Two ABS covers of a machine console meet at a steep seam, and at four places an M4 screw from the rear cover must pull them together and come undone at every service; that makes 800 pieces a year. Take the point where the screw's axis meets the end of the rear cover's screw well as datum: the screw comes forward out of that face by 7 mm. The front cover's inner wall begins 4 mm further forward, 9 mm outward of the axis, and closes in on it by 3 degrees going forward, while the rear cover's wall ends at the same seam and lies 7.7 mm outward of the axis at the datum, spreading by 0.3 mm per mm going forward. Going up, the seam leans forward, by 12 degrees at the lower two screws and 7 at the upper two; the covers carry only their own weight.

A screw that is undone at each service needs a metal thread, so the lug holds a brass M4 heat-set insert in a 5.6 mm hole, 10 mm deep, which also leaves room for the screw's tip. The body is ABS, like the cover, so that it can be cemented to it.

The outer face slopes by the same 3 degrees as the cover's wall and stands about 0.15 mm off it, for the cement. It is 16 mm long and 20 wide, which gives 320 mm² of bond. Towards the seam the face drops away to 5 mm above the axis, so the rear cover's edge passes over the lug with nearly 2 mm to spare at mid-width. At the upper side of the lower two lugs, where the leaning seam lies 2.1 mm further forward, 0.9 mm is left.

The flat end meets the screw well squarely, and the screw clamps plastic on plastic without bending either cover. 800 small blocks a year don't pay for a mould. I print them with the hole upright, which keeps it round for the insert.

The model, in FreeCAD:

```python
"""Shell lug. The origin lies on the screw's axis, 36 mm behind the datum; x points forward and z outward."""

import FreeCAD as App
import Part
from FreeCAD import Vector
from math import radians, tan

X = Vector(1, 0, 0)
PLAY = 0.1
WALL = 3
FRONT_DRAFT, REAR_TAPER = 3, 0.3
WELL_BACK = 40
WELL_W = 20
WELL_LOW = 11
WELL_END = 36
LUG_END = 60
INSERT_D = 5.6
INSERT_L = 8

rise = lambda x: WELL_BACK * REAR_TAPER - WALL - 1.5 * PLAY - (x - WELL_BACK) * tan(radians(FRONT_DRAFT))
heel = WELL_BACK + 4
points = [(WELL_END, -WELL_LOW), (LUG_END, -WELL_LOW), (LUG_END, rise(LUG_END)), (heel, rise(heel)), (WELL_END, 5)]
outline = Part.makePolygon([Vector(x, -WELL_W / 2, z) for x, z in points + points[:1]])
lug = Part.Face(outline).extrude(Vector(0, WELL_W, 0))
lug = lug.cut(Part.makeCylinder(INSERT_D / 2, INSERT_L + 2, Vector(WELL_END, 0, 0), X))

result = lug
Part.show(result)
```
